- Keeps chips out of the deep bore above a vise's mounting screw. It must go in and come out by hand when the vise is moved.
- Datum: screw axis, table face z 0.
- Screw head: reaches z 32.
- Body bore: 17 mm diameter up to z 40, then a cone of 30 degrees a side up to 18 mm, which continues to the surface.
- The surface slopes at 30 degrees from upright and crosses the screw's axis at z 60.3. Nothing may stand proud of it.
- No load but chips and coolant jets.
- 2,400 a year.

A plug that carries nothing can be light and quick to cut, so it is turned from 6061 bar and anodised. One slanted cut then makes its top follow the body's slope.

The lower part is 16.9 mm in diameter and starts at z 33, 1 mm above the screw's head. The upper part is 17.9 mm. The cone between them rests on the bore's cone and sets the height, so the top comes out flush.

An O-ring of 1.5 mm cord sits near the lower end in a groove that leaves it 1.3 mm. That grips and seals, yet a thumb can seat the plug when the ring is greased.

A flush plug offers nothing to hold, so a level 5 mm hole runs in from the slanted face. It stops 7 mm past the axis and stays closed at the back. A hook or pin in it pulls the plug.

The model, in CadQuery:

```python
"""Corner plug. On its lower end; its slanted face looks to -Y."""

import math
import cadquery as cq

SIDE = 160
HEIGHT = 78.5
SKIRT = 30
LEAN = 30  # the long sides, from upright
HALF = SIDE / 2
TAN_LEAN = math.tan(math.radians(LEAN))


def slope_y(z):
    """Half the body's width at a height on its slopes."""
    return HALF - (z - SKIRT) * TAN_LEAN


MOUNT = 125
HEAD_ROOM_D = 17
PLUG_Z = 33
PLUG_SEAT_Z = 40
PLUG_BORE, PLUG_GAP, PULL_D, PULL_Z = 18, 0.1, 5, 59
PLUG_D, PLUG_TAIL_D = PLUG_BORE - PLUG_GAP, HEAD_ROOM_D - PLUG_GAP
PULL_FLOOR = 7  # the pulling hole ends this far past the plug's axis
PLUG_GROOVE_D, PLUG_GROOVE_W, PLUG_GROOVE_Z, PLUG_LEAD = 14.4, 2, 2, 0.4  # the greased ring is squeezed 12 %, so that a thumb seats the plug


def turned(*outline):
    """A solid of revolution about Z, from (radius, z) corners."""
    return cq.Workplane("XZ").polyline(outline).close().revolve(360, (0, 0), (0, 1))


LEAD = math.tan(math.radians(30))


def on_plug_seat(d):
    """The height at which the plugs' cone seat has a diameter."""
    return PLUG_SEAT_Z + (d - HEAD_ROOM_D) / 2 / LEAD


r, top = PLUG_TAIL_D / 2, HEIGHT - PLUG_Z
plug = turned(
    (0, 0),
    (r - PLUG_LEAD, 0),
    (r, PLUG_LEAD),
    (r, PLUG_GROOVE_Z),
    (PLUG_GROOVE_D / 2, PLUG_GROOVE_Z),
    (PLUG_GROOVE_D / 2, PLUG_GROOVE_Z + PLUG_GROOVE_W),
    (r, PLUG_GROOVE_Z + PLUG_GROOVE_W),
    (r, on_plug_seat(PLUG_TAIL_D) - PLUG_Z),
    (PLUG_D / 2, on_plug_seat(PLUG_D) - PLUG_Z),
    (PLUG_D / 2, top),
    (0, top),
)
slant = (
    cq.Workplane("YZ")
    .polyline([
        (MOUNT / 2 - slope_y(PLUG_Z), 0),
        (MOUNT / 2 - slope_y(HEIGHT), top),
        (MOUNT / 2 - slope_y(PLUG_Z), top),
    ])
    .close()
    .extrude(PLUG_D, both=True)
)
pull = (
    cq.Workplane("XZ")
    .workplane(offset=-PULL_FLOOR)
    .center(0, PULL_Z - PLUG_Z)
    .circle(PULL_D / 2)
    .extrude(PLUG_D)
)

result = plug.cut(slant).cut(pull)
```
